A mains controller board is mounted in an earthed aluminium box, with its soldered side toward the wall. I need something against the wall so that a bent lead or a stray strand can't reach it.

The board is 72 x 48 mm. Four M3 screws come through the wall on a 64 x 40 mm pattern, and nylon spacers, 6 mm across and 4 mm long, stand between this part and the board. Measured from the pattern's centre, an earth boss about 11 mm across stands on the wall 21.5 mm to the left and 30.8 mm up. The voltage is 230 V, the box gets warm, and it must not feed a fire. Each machine takes one; we make 1,500 a year.

What is wanted is a flat barrier, so it is cut with a steel-rule die from flame-retardant polycarbonate sheet. At 0.5 mm the sheet is stiff enough to stay flat between its screws and takes little of the box's depth.

The outline matches the board, 72 x 48 mm with 2 mm corners, so every soldered joint has plastic behind it. There is no room for much overhang: the earth boss begins 25.3 mm above the centre and the sheet ends at 24, which leaves 1.3 mm.

Four 3.2 mm holes fit the M3 screws. The spacers are wider than the holes and clamp the sheet to the wall, so it needs no glue and can't slip aside.

The part in FreeCAD (millimetres):

```python
"""Insulator."""

import FreeCAD as App
import Part
from FreeCAD import Vector

BOARD_SIZE = (72, 48)
BOARD_GRID = (64, 40)
INSULATOR_T = 0.5
BOARD_HOLE = 3.2

length, width = BOARD_SIZE
plate = Part.makeBox(length, width, INSULATOR_T, Vector(-length / 2, -width / 2, 0))
corners = [e for e in plate.Edges if abs(e.tangentAt(e.FirstParameter).z) > 0.99]
plate = plate.makeFillet(2, corners)

holes = [
    Part.makeCylinder(BOARD_HOLE / 2, INSULATOR_T + 2, Vector(x, y, -1))
    for x in (-BOARD_GRID[0] / 2, BOARD_GRID[0] / 2)
    for y in (-BOARD_GRID[1] / 2, BOARD_GRID[1] / 2)
]

result = plate.cut(holes)
Part.show(result)
```
